We need a joining piece inside a cabin's front seam, where a canopy meets a belly tub. Both are 1 mm polycarbonate, the canopy with a second such ply outside, and meet with a 1 mm gap, with nothing to hold them but this piece and adhesive.

Datum: the nose point, in the flat plane of the seam. The skins' outer half widths in that plane are 133, 288, 447, 568 and 605 mm at 30, 150, 400, 775 and 1,000 mm aft. Both skins lean inward from the seam by at least 2.5°, one upward and one downward.

Side panels lap inside the skins from 868 mm aft, so stop short of them. At the nose the tub's edge has an air notch, 110 mm wide and 40 mm deep from the seam. An air duct, 110 mm wide inside and 114 mm outside, is bonded beneath the piece there, its top 10 mm below the seam.

The load is air pressure at 90 km/h. Three a year.

A flat seam allows a flat part: one U-shaped rail, cut from 20 mm polycarbonate sheet. The same plastic as the skins expands with them, so heat doesn't work the bond.

The rail straddles the seam, 10 mm above and 10 mm below, and gives each skin a bonding band of nearly that height, except across the 110 mm notch at the nose: there the tub has no skin to bond, and the rail bridges the opening under the canopy's edge. It is about 17 mm wide, which keeps the long, thin edges from waving before the adhesive sets.

The outer edge follows the inside of the skins. It is cut square while the skins lean, so the adhesive gap grows from 0.1 mm at the lower edge to about half a millimetre at the seam. A gap-filling adhesive takes that up, and no bevel is needed.

The legs end 865 mm aft, just ahead of the side panels. The flat underside at the nose is the duct's bonding face.

The part in build123d (millimetres):

```python
"""Sill rail."""

import functools
import math
from build123d import *

CABIN_ROWS = [  # station, half width, keel under the sill, crown over it
    (0, 17, 19, 20), (8, 70, 79, 84), (30, 133, 149, 160), (75, 207, 232, 250), (150, 288, 321, 364), (250, 365, 407, 474), (400, 447, 501, 594),
    (575, 515, 581, 697), (775, 568, 646, 785), (1000, 605, 693, 857), (1250, 622, 715, 913), (1500, 611, 703, 947), (1800, 548, 647, 954), (2170, 396, 518, 918)]
FULLNESS = (2.75, 3.45)  # under and over the sill; 2 is an ellipse
DRAFT, TUMBLEHOME = 2.5, 0.06  # both halves lean in from the sill, and the upper one narrows further
SKIN = 1
SILL_T, SILL_W, SILL_END = 20, 18, 865
Z = Vector(0, 0, 1)
SIDES = (1, -1)


def sin(degrees):
    return math.sin(math.radians(degrees))


def cos(degrees):
    return math.cos(math.radians(degrees))


def tan(degrees):
    return math.tan(math.radians(degrees))


def sided(v, side):
    return Vector(v.X * side, v.Y, v.Z)


def zone(x0, x1, y0, y1, z0, z1):
    return Solid.make_box(abs(x1 - x0), y1 - y0, z1 - z0, Plane((min(x0, x1), y0, z0)))


def arch(station, half, high, steps=16):
    """Points and end tangents of half a section, from the left sill to the right; high is negative for the belly."""
    n = 2.1 + (FULLNESS[high > 0] - 2.1) * min(1, half / 450)
    points = []
    for k in range(steps + 1):
        c, s = cos(180 * k / steps), abs(round(sin(180 * k / steps), 9))
        r = (abs(c) ** n + s**n) ** (-1 / n)
        wide = half * (1 - TUMBLEHOME * (high > 0) * (s * r) ** 2) - tan(DRAFT) * abs(high) * s * r
        points.append(Vector(wide * c * r, station, high * s * r))
    return points, [Vector(-tan(DRAFT) * abs(high), 0, up * high) * (math.pi / steps) for up in SIDES]


@functools.cache
def cabin(depth=0):
    """The cabin's body, so far under the outer surface."""
    hoops = []
    for station, half, keel, crown in CABIN_ROWS:
        edges = []
        for high in (-keel, crown):
            points, tangents = arch(station, half, high)
            if depth:
                outside = cabin().faces().filter_by(GeomType.BSPLINE).sort_by(Axis.Z)[high > 0]
                normals = [outside.normal_at(p) for p in points]
                for k in (0, -1):
                    normals[k] = sill_normal(station, points[k].X)
                points = [p - n * depth for p, n in zip(points, normals)]
                if station in (CABIN_ROWS[0][0], CABIN_ROWS[-1][0]):
                    points = [Vector(p.X, station or depth, p.Z) for p in points]
            edges.append(Edge.make_spline(points, tangents, parameters=list(range(len(points))), scale=False))
        hoops.append(Wire(edges))
    return Solid.make_loft(hoops)


@functools.cache
def sill_normal(station, x):
    n = cabin().faces().filter_by(GeomType.BSPLINE)[0].normal_at(Vector(x, station, 0))
    return Vector(n.X, n.Y, 0).normalized()


plan = (cabin(SKIN + 0.1) & zone(-700, 700, -50, SILL_END, -SILL_T / 2, 100)).faces().filter_by(Plane.XY).sort_by(Axis.Z)[0]
half = plan.bounding_box().max.X
with BuildPart() as rail:
    extrude(plan, amount=SILL_T, dir=Z)
    with BuildSketch():
        with BuildLine():
            edge = [Vector(w, s) - sill_normal(s, w) * SILL_W for s, w, *_ in CABIN_ROWS[2:] if s < SILL_END] + [Vector(half - SILL_W, SILL_END + 5)]
            inside = Spline(*[sided(p, -1) for p in edge[::-1]], (0, SILL_W), *edge)
            Line(inside @ 0, inside @ 1)
        make_face()
    extrude(amount=SILL_T, both=True, mode=Mode.SUBTRACT)

result = rail.part
```
